We need the foot of a small walking robot that weighs 117 g. It keeps the robot upright on a table and slides on its rear when the front is lifted once a turn.

Two upright side plates, 3 mm thick, stand on it with their centres 12.5 mm either side of the middle. Take the centre of the front pair of tabs as datum; the rear pair is 56.7 mm behind. Each tab is 11 mm wide, points straight down 2.5 mm and has a slit for a 2.3 x 7 screw driven up from below, with a head 5.4 mm across and 1.4 mm high. The plates' feet reach from 9 mm ahead of the datum to 67 mm behind it. The centre of mass is about 30 mm behind.

Turning arms pass 33.5 mm from the middle on both sides. Indoor use, built by children. 20,000 a year.

A flat panel does all of this, so I cut it by laser from 3 mm plywood. The tabs end 2.5 mm down, which leaves them 0.5 mm short of the underside. The screw heads then clamp on the panel and not on the tab.

The four slots are 3.2 x 11.2 mm, 0.2 mm over the tabs each way, so a child can push the plates in by hand. The screw heads stay proud below and become the robot's feet.

In length the panel runs from 15.3 mm ahead of the datum to 69.7 mm behind, 85 mm in all. That covers both ends of the plates' feet. The robot stands on the screw heads, and the centre of mass lies well inside them, about 30 mm behind the front pair and 27 mm ahead of the rear pair. At 49 mm wide it leaves 9 mm to each arm and 10.4 mm of wood outside each slot. The rear slots keep 7.4 mm to the edge. Corners are rounded to 4 mm.

The model, in CadQuery:

```python
"""Base, underside on z = 0. y runs to the rear, from an origin 4.7 mm behind the brief's datum."""

import cadquery as cq

PLY = 3
TAB_W = 11
PLAY = 0.2
BASE_W, BASE_L, BASE_R = 49, 85, 4
BASE_FRONT = -20
FOOT_TABS_Y = (-4.7, 52)
SIDE_X = 12.5

result = (
    cq.Workplane("XY", origin=(0, BASE_FRONT, 0))
    .box(BASE_W, BASE_L, PLY, centered=(True, False, False))
    .edges("|Z")
    .fillet(BASE_R)
)

# the two slots for each pair of the side plates' tabs
slots = (
    cq.Workplane("XY")
    .pushPoints([(x, y) for y in FOOT_TABS_Y for x in (-SIDE_X, SIDE_X)])
    .rect(PLY + PLAY, TAB_W + PLAY)
    .extrude(PLY)
)

result = result.cut(slots)
```
